Job: the upper body of a 155 g quadcopter, which covers the electronics and keeps the battery in. Coordinates in mm: x left, y aft, z up from the ground.

It stands on a deck at z 28. Wells in the frame below, seats at z 21.5, admit 1.7 × 5 screws from below at (±10.5, −36.3) and (±19.5, −2.7).

The battery slides in from aft to y −19. It is 31.6 wide at z 40.6, 26.6 near its top, and reaches z 50.9. Sprung tabs on its sides, z 43.5 to 48.4, have square rear faces at y 36.7 and must be within reach of finger and thumb. Its socket, top at z 44.2, must not lift; a groove 2 wide and 0.5 deep runs across that top at y −26.6.

At the nose a light lens sits on y −59.5, between z 40.6 and 54.6, with 1.5 pegs at x ±9.8, z 52.3; below it a camera needs an open view. The lamp board behind the lens, at y −53.6 with its top at z 52, must not lift either. A separate 1 mm cover lies flush over the front; its two bosses end at z 51.4 and take 1.7 × 5 screws from below at (0, −48) and (0, −32). Stay off the front rotors' 66 openings at (±56.5, −45.5), and below z 65. If someone lifts the craft by its battery, the tabs' seats carry 1.5 N. Yearly need: 200,000.

A thin shell with openings all round suits injection moulding in ABS, with a core from below and slides for the nose and both flanks.

The side wall is 1.1 mm thick, and its full thickness catches the battery's tabs. Each window is 9.4 × 7 mm and ends at y = 37, just behind the tab's square face. At 1.5 N the catch is barely loaded. Two ribs under the roof sit 0.05 mm over the battery's height and ramp up at the tail, so the pack enters easily and then can't rise. Another rib holds the socket down by its groove.

Toward the nose the shell steps in by 1.1 mm for the 1 mm cover. Facets on both sides keep the body off the front rotors' openings, and the chin is cut away for the camera.

Four posts pass through the deck to the wells below. The screws enter from there, so no heads show on top.

The part in FreeCAD (millimetres):

```python
"""Canopy."""

import math
import FreeCAD as App
import Part
from FreeCAD import Vector

WALL = 1.0
PLAY = 0.1
DRAFT = 1.0
DECK_Z = 28.0
SCREW_L = 5.0
PILOT_D = 1.3
CLEAR_D = 2.0
BOSS_D = 3.7
JOINT_Z = 21.5
NOSE_SCREWS, FLANK_SCREWS, COLUMN_D, COLUMN_DRAFT = [(10.5, -36.3), (-10.5, -36.3)], [(19.5, -2.7), (-19.5, -2.7)], 5.2, 2.0
CANOPY_SCREWS = NOSE_SCREWS + FLANK_SCREWS
COVER_SCREWS = [(0, -48), (0, -32)]
NOSE_Y, TAIL_Y, WAIST_Z, SHOULDER, CROWN, BROW_R = -59.5, 50.0, 41.0, 3.2, 0.3, 1.5
CANOPY = [(NOSE_Y, 56.4, 14.6, 18.5, 21.8), (-46, 56.9, 15.7, 19.8, 23.5), (-32, 57.0, 16.3, 20.5, 24.3), (-18, 57.0, 16.4, 20.8, 23.7), (-4, 56.6, 16.3, 20.7, 21.8),
          (10, 56.0, 16.0, 20.1, 20.6), (24, 55.1, 15.6, 19.4, 19.8), (37, 54.0, 15.1, 18.8, 19.2), (TAIL_Y, 52.6, 14.5, 18.1, 18.5)]
FACET = [(16.4, -62.0), (20.3, -53.0), (26.5, -27.0)]
CHIN = [(-90, 40.2), (-58.4, 40.2), (-52.2, 35.8), (-48.6, DECK_Z - 1)]
COVER_EDGE = [(-58.0, 60.0), (-53.8, 41.4), (-29.4, 29.5), (-5.2, 35.6), (-16.8, 54.6), (-16.7, 60.0)]
SEAM, LEDGE_END, WELL_Z, SPINE_W = 0.25, -2.0, 51.4, 9.0
TAB_Y, TAB_Z, PANEL_Z, PANEL_SINK, TAB_SLIT = (27.6, 37.0), (42.0, 49.0), 36.7, 0.15, (6.0, 1.0)
ROOF_RIB_X, ROOF_RAMP = 7.0, (8.0, 0.9)
LENS_PEGS = [(9.8, 52.3), (-9.8, 52.3)]
LENS_PEG_D = 1.6
WINDOW = (12.2, 14.2, 50.5, 43.2)
LAMP_BOARD = (23.0, 9.0, 0.8)
LAMP_Y = -53.6
LAMP_Z = 43.0
PACK_FRONT = -19.0
PACK_TOP = 50.9
CELL = (28.0, 55.0, 8.0)
CELL_Z = 34.2
CELL_TOP = CELL_Z + CELL[2]
PAD = (16.0, 47.0, 2.0)
CHARGE_Z = CELL_TOP + PAD[2]
XT30 = (10.2, 5.2)
XT30_Z = CHARGE_Z - XT30[1] / 2
SOCKET_GROOVE = (7.6, 2.0, 0.5)
GROOVE_Y = PACK_FRONT - SOCKET_GROOVE[0]


def tan(degrees):
    return math.tan(math.radians(degrees))


def both(half):
    """A closed outline from its left half."""
    return [*half, *[(-x, y) for x, y in reversed(half)]]


def outline(points, corner=0.0):
    """A closed wire through the points, with its corners rounded."""
    if not corner:
        return Part.makePolygon([*points, points[0]])
    arcs = []
    for a, b, c in zip([points[-1], *points], points, [*points[1:], points[0]]):
        m, n = (a - b).normalize(), (c - b).normalize()
        half = m.getAngle(n) / 2
        reach = corner / math.tan(half)
        middle = b + (m + n).normalize() * (corner / math.sin(half) - corner)
        arcs.append((b + m * reach, middle, b + n * reach))
    edges = []
    for arc, after in zip(arcs, [*arcs[1:], arcs[0]]):
        edges += [Part.Arc(*arc).toShape(), Part.LineSegment(arc[2], after[0]).toShape()]
    return Part.Wire(edges)


def post(x, y, tip, root, d, draft=DRAFT):
    """A boss or core pin along z: d across at its tip, growing toward its root."""
    h = abs(root - tip)
    return Part.makeCone(d / 2, d / 2 + h * tan(draft), h, Vector(x, y, tip), Vector(0, 0, root - tip))


def block(xs, ys, tip, root, draft):
    """A rib or pocket along z, to its sizes at the tip and growing toward its root."""
    return tapered([(xs[0], ys[0]), (xs[1], ys[0]), (xs[1], ys[1]), (xs[0], ys[1])], tip, root, draft)


def across(points, x0, x1, corner=0.0):
    """A side view (y, z) drawn out from x0 to x1."""
    return Part.Face(outline([Vector(x0, y, z) for y, z in points], corner)).extrude(Vector(x1 - x0, 0, 0))


def inset(points, by):
    """The polygon with each side moved inward."""
    turn = math.copysign(1, sum(a[0] * b[1] - b[0] * a[1] for a, b in zip(points, [*points[1:], points[0]])))
    out = []
    for a, b, c in zip([points[-1], *points], points, [*points[1:], points[0]]):
        m, n = (Vector(p[1] - q[1], q[0] - p[0], 0).normalize() * turn for p, q in ((a, b), (b, c)))
        v = Vector(b[0], b[1], 0) + (m + n) * (by / (1 + m.dot(n)))
        out.append((v.x, v.y))
    return out


def tapered(points, tip, root, draft):
    """A plan view drawn out along z, growing from tip to root."""
    wires = []
    for z, more in ((tip, 0), (root, abs(root - tip) * tan(draft))):
        wires.append(outline([Vector(x, y, z) for x, y in inset(points, -more)]))
    return Part.makeLoft(wires, True, True)


def socket_key(tip, root):
    """A rib that enters one of the grooves of the battery's socket, and takes the plug's push and pull."""
    return block((1 - XT30[0] / 2, XT30[0] / 2 - 1), [GROOVE_Y + s * (SOCKET_GROOVE[1] / 2 - PLAY) for s in (1, -1)], tip, root, 0.5)


def flank(poles, knot):
    """A smooth curve of two parabolas that meet at the knot."""
    curve = Part.BSplineCurve()
    curve.buildFromPolesMultsKnots(poles, [3, 1, 3], [0.0, knot, 1.0], False, 2)
    return curve.toShape()


def skin(inside=0.0):
    """The canopy's outer shape, or a surface that far inside it; it runs on past nose, tail and foot."""
    rows = [(NOSE_Y - 4, 56.2, 14.2, 18.1, 21.2), *CANOPY[1:-1], (TAIL_Y + 4, 52.1, 14.3, 17.9, 18.3)]
    wires = []
    for y, crown, *widths in rows:
        shoulder, waist, foot = (w - inside * k for w, k in zip(widths, (0.75, 1.03, 1.02)))
        corner, knee = Vector(shoulder, y, crown - CROWN - inside), Vector(waist, y, WAIST_Z)
        ridge, cut = Vector(0, y, crown + CROWN - inside), SHOULDER - 0.55 * inside
        above = corner + (ridge - corner).normalize() * cut
        base = Vector(foot + (foot - waist) * 0.15, y, DECK_Z - 2)
        base_2, knee_2, corner_2, above_2 = (Vector(-v.x, v.y, v.z) for v in (base, knee, corner, above))
        part = cut / (knee - corner).Length
        roof = Part.BezierCurve()
        roof.setPoles([above, Vector(0, y, 2 * (crown - inside) - above.z), above_2])
        wires.append(Part.Wire([
            flank([base, knee, corner, above], 1 - part),
            roof.toShape(),
            flank([above_2, corner_2, knee_2, base_2], part),
            Part.LineSegment(base_2, base).toShape(),
        ]))
    return Part.makeLoft(wires, True, False, False, 8)


def plan_cut(inside=0.0):
    """The canopy seen from above: flat nose, and a facet on each side that clears the front ducts."""
    (x0, y0), (x1, y1), _ = FACET
    nose = NOSE_Y - 0.3 if inside else y0
    return tapered(inset(both([(x0 + (x1 - x0) * (nose - y0) / (y1 - y0), nose), *FACET[1:], (FACET[-1][0], TAIL_Y + 9)]), inside + 0.4), 60, DECK_Z - 3, 0.8)


def canopy_ends():
    return across([(NOSE_Y, DECK_Z), (TAIL_Y + 0.3, DECK_Z), (TAIL_Y - 0.3, 60), (NOSE_Y, 60)], -30, 30)


def cover_zone(inside=0.0):
    return across(inset(COVER_EDGE, inside), -30, 30, 2.5 - inside)


def chin_cut():
    return across([*CHIN, (CHIN[-1][0], 20), (CHIN[0][0], 20)], -30, 30, 3)


def trapezoid(size):
    top_w, bottom_w, top, bottom = size
    return both([(bottom_w, bottom), (top_w, top)])


def roof_rib(side):
    """It holds the battery's nose down, and runs out in a ramp at the tail."""
    low, (run, rise) = PACK_TOP + 0.05, ROOF_RAMP
    rib = block([side * ROOF_RIB_X + s * WALL / 2 for s in (1, -1)], (PACK_FRONT + 1, TAIL_Y + 2), low, 57, 0.6)
    return rib.cut(across([(TAIL_Y - run, low), (TAIL_Y + run, low + 2 * rise), (TAIL_Y + run, low - 1), (TAIL_Y - run, low - 1)], -9, 9))


def make_canopy():
    thick = 2 * WALL + PLAY
    canopy = skin().common(canopy_ends())
    nose = min(canopy.Faces, key=lambda f: f.CenterOfMass.y)
    canopy = canopy.makeFillet(BROW_R, sorted(nose.Edges, key=lambda e: e.CenterOfMass.z)[1:])
    canopy = canopy.common(plan_cut())

    # Recess for the nose cover
    recess = cover_zone(-SEAM)
    # A notch under the right cheek for the stub of the cover's gate
    y, z = COVER_EDGE[2]
    recess = recess.fuse(across([(y - 1.3, z - 0.55), (y + 1.3, z - 0.55), (y + 2.3, z + 1), (y - 2.3, z + 1)], -30, 0))
    canopy = canopy.cut(recess.cut(skin(WALL + PLAY)))

    # The room inside; the wall is doubled under the recess
    room = skin(WALL + PLAY).common(block((-30, 30), (LEDGE_END, TAIL_Y + 9), 60, 20, DRAFT))
    room = room.fuse(skin(thick))
    room = room.common(plan_cut(WALL + PLAY))
    # Columns, wells for the cover's screws, and the ribs that hold down battery, socket and lamp board
    room = room.cut([post(x, y, DECK_Z - 1, 57, COLUMN_D, COLUMN_DRAFT) for x, y in NOSE_SCREWS])
    room = room.cut([post(x, y, JOINT_Z, 56, BOSS_D, 0.6) for x, y in FLANK_SCREWS])
    room = room.cut([post(x, y, WELL_Z - WALL, 57, BOSS_D + 2.4) for x, y in COVER_SCREWS])
    room = room.cut([roof_rib(s) for s in (1, -1)])
    over = XT30_Z + XT30[1] / 2 + PLAY
    room = room.cut([block((-0.5, 0.5), (GROOVE_Y, PACK_FRONT - 1), over, 57, 0.6), socket_key(over - SOCKET_GROOVE[2], 57)])
    room = room.cut([block((s * 8 - 0.5, s * 8 + 0.5), (NOSE_Y, LAMP_Y + 1), LAMP_Z + LAMP_BOARD[1] + 0.2, 57, 0.6) for s in (0.6, -0.6)])
    canopy = canopy.cut(room)
    canopy = canopy.cut(chin_cut())

    # The columns pass through the deck to the lower frame's wells; those in the nose are cored from under the cover
    r, more = BOSS_D / 2, (DECK_Z - JOINT_Z) * tan(0.6)
    feet = []
    for x, y in CANOPY_SCREWS:
        feet.append(Part.makeCone(r - 0.3, r, 0.3, Vector(x, y, JOINT_Z)))
        feet.append(Part.makeCone(r, r + more, DECK_Z - JOINT_Z - 0.3, Vector(x, y, JOINT_Z + 0.3)))
    canopy = canopy.fuse(feet).removeSplitter()
    canopy = canopy.cut([post(x, y, JOINT_Z + SCREW_L - 0.2, JOINT_Z - 1, PILOT_D - 0.05, 0.6) for x, y in CANOPY_SCREWS])
    canopy = canopy.cut([post(x, y, DECK_Z + WALL, 58, COLUMN_D - 2 * WALL, COLUMN_DRAFT) for x, y in NOSE_SCREWS])
    canopy = canopy.cut([post(x, y, WELL_Z, 57, BOSS_D + 0.3) for x, y in COVER_SCREWS])

    # Holes and lightening windows under the cover
    z = WELL_Z - 2
    holes = [Part.makeCylinder(CLEAR_D / 2, 9, Vector(x, y, z)) for x, y in COVER_SCREWS]
    for sx in (1, -1):
        for sy in (1, -1):
            x, y = sx * (SPINE_W + 7) / 2, NOSE_SCREWS[0][1] + sy * 21 / 2
            corners = [Vector(x - 3.5, y - 5, z), Vector(x + 3.5, y - 5, z), Vector(x + 3.5, y + 5, z), Vector(x - 3.5, y + 5, z)]
            holes.append(Part.Face(outline(corners, 2)).extrude(Vector(0, 0, 9)))
    canopy = canopy.cut(holes)

    # Window and peg holes of the light bar
    front = NOSE_Y - 1
    window = Part.Face(outline([Vector(x, front, z) for x, z in trapezoid(WINDOW)], 1.5)).extrude(Vector(0, 3.4, 0))
    pegs = [Part.makeCylinder(LENS_PEG_D / 2, 3.4, Vector(x, front, z), Vector(0, 1, 0)) for x, z in LENS_PEGS]
    canopy = canopy.cut([window, *pegs])

    # Windows for the battery's tabs, each over a sunk panel with a slit
    panel = across([(TAB_Y[0], PANEL_Z), (TAB_Y[1], PANEL_Z), (TAB_Y[1], TAB_Z[1] - 2), (TAB_Y[0], TAB_Z[1] - 2)], -25, 25, 0.8)
    canopy = canopy.cut(panel.cut(skin(PANEL_SINK)))
    tabs = across([(TAB_Y[0], TAB_Z[0]), (TAB_Y[1], TAB_Z[0]), (TAB_Y[1], TAB_Z[1]), (TAB_Y[0], TAB_Z[1])], -25, 25, 0.6)
    y, z = sum(TAB_Y) / 2, (PANEL_Z + TAB_Z[0]) / 2
    r = TAB_SLIT[1] / 2
    run = TAB_SLIT[0] / 2 - r
    a, b = Vector(-25, y - run, z - r), Vector(-25, y + run, z - r)
    c, d = Vector(-25, y + run, z + r), Vector(-25, y - run, z + r)
    slit = Part.Wire([
        Part.LineSegment(a, b).toShape(),
        Part.Arc(b, Vector(-25, y + run + r, z), c).toShape(),
        Part.LineSegment(c, d).toShape(),
        Part.Arc(d, Vector(-25, y - run - r, z), a).toShape(),
    ])
    canopy = canopy.cut([tabs, Part.Face(slit).extrude(Vector(50, 0, 0))])
    return canopy.removeSplitter()


result = make_canopy()
Part.show(result)
```
